- Two doors of an indoor switchgear panel have a grille with a glass pane behind it. This part locates the pane and anchors its clamps.
- Datum: the pane's centre, on the door's inner face. The pane lies on that face and measures 320 × 200 × 5 mm, with corners of radius 3.
- One clamp holds each long edge. Its M4 fixings are at x ±70, y ±112. Its foot sits 3 mm lower than its glass side and reaches to y ±120.
- The door is 2 mm mild steel, powder coated when complete. No fixing may show beside the grille.
- Free room: 210 mm to either side of the datum, 128 mm above and below.
- Load: the pane's weight, 0.32 × 0.20 × 0.005 × 2500 = 0.8 kg, and door slams. Arc pressure pushes the glass against the door.
- Damp rooms with cold nights; 600 a year.

The pane has to stay centred and its clamps need threads, yet nothing may come through the door. I make a flat ring, laser-cut from DC01, which is spot-welded inside the door and powder coated with it.

The glass is 5 mm thick and the clamps step down 3 mm, so the ring is 2 mm thick. Then the clamp feet lie flat.

The opening is 321 × 201 mm, which leaves 0.5 mm round the pane. Its corners have a radius of 2 mm, smaller than the pane's 3 mm, so the glass never bears on a corner.

Outside, the ring measures 368 × 248 mm. Its border of 23.5 mm carries the clamp feet with 4 mm to spare.

Four Ø4 holes at ±70 and ±112 mm take press-in M4 studs. The door covers their heads, so its face stays whole. One ring also fixes all four studs relative to the opening, which loose strips would not.

CAD program (build123d, mm):

```python
"""Grille frame."""

import itertools
from build123d import *

RIGHT = (1, 0, 0)
REAR = (0, 1, 0)
UP = (0, 0, 1)
CUT = Mode.SUBTRACT
T = 2
DOOR_Y = -30
DOOR_Z = {"lower": (12, 476), "truck": (556, 1588), "instrument": (1608, 2246)}
GRILLE_Z = {"lower": 319, "truck": 1169}
GRILLE_PANE = (320, 200)
WINDOW_Z = 2063
WINDOW_PANE = (540, 240)
CLAMP_PITCH = 140
CLAMP_FOOT = 12


def about(middle, size):
    return middle - size / 2, middle + size / 2


def seat(way, x, y, z):
    """A place whose z axis points the given way."""
    return Plane((x, y, z), x_dir=REAR if way[0] else RIGHT, z_dir=way).location


def row(way, *coordinates):
    """Places at every combination of the x, y and z given."""
    return [seat(way, *point) for point in itertools.product(*(c if isinstance(c, (tuple, list)) else [c] for c in coordinates))]


def on_each(places, pattern):
    return [p * q for p in places for q in pattern]


INSIDE_Y = DOOR_Y + T
PANE_AT = {door: seat(REAR, 0, INSIDE_Y, GRILLE_Z.get(door, WINDOW_Z)) for door in DOOR_Z}
PANES = {door: GRILLE_PANE if door in GRILLE_Z else WINDOW_PANE for door in DOOR_Z}
CLAMPS = {door: on_each([at, at * Rot(0, 0, 180)], row(UP, 0, PANES[door][1] / 2, 0)) for door, at in PANE_AT.items()}
CLAMP_FIXING = row(UP, about(0, CLAMP_PITCH), CLAMP_FOOT, 0)
CLAMP_STUDS = {door: on_each(places, CLAMP_FIXING) for door, places in CLAMPS.items()}


def outline(corners, radius=0):
    with BuildSketch() as sketch:
        with BuildLine():
            Polyline(*corners, close=True)
        make_face()
        if radius:
            fillet(sketch.vertices(), radius)
    return sketch.sketch


def window(us, vs, radius=0):
    return outline([(us[0], vs[0]), (us[1], vs[0]), (us[1], vs[1]), (us[0], vs[1])], radius)


def centred(size, radius=0, middle=(0, 0)):
    return window(about(middle[0], size[0]), about(middle[1], size[1]), radius)


def prism(way, span, sketch, mode=Mode.ADD):
    """Extrudes a sketch over a span along a way. The sketch is drawn in the other two of x, y and z."""
    plane = Plane.YZ if way[0] else Plane.XZ if way[1] else Plane.XY
    extrude(Pos(Vector(way) * span[0]) * (plane * sketch), span[1] - span[0], dir=way, mode=mode)


def drill(places, d, at=Location(), span=(-9, 0)):
    """Holes under fasteners at these places, in a piece that stands at at."""
    with Locations(*[at.inverse() * p * Pos(0, 0, sum(span) / 2) for p in places]):
        Cylinder(d / 2, span[1] - span[0], mode=CUT)


door = "truck"

with BuildPart() as frame:
    prism(UP, (0, T), centred([size + 4 * CLAMP_FOOT for size in PANES[door]], 5))
    prism(UP, (0, T), centred([size + 1 for size in PANES[door]], 2), CUT)
    drill(CLAMP_STUDS[door], 4, PANE_AT[door], (0, T))

result = frame.part
```
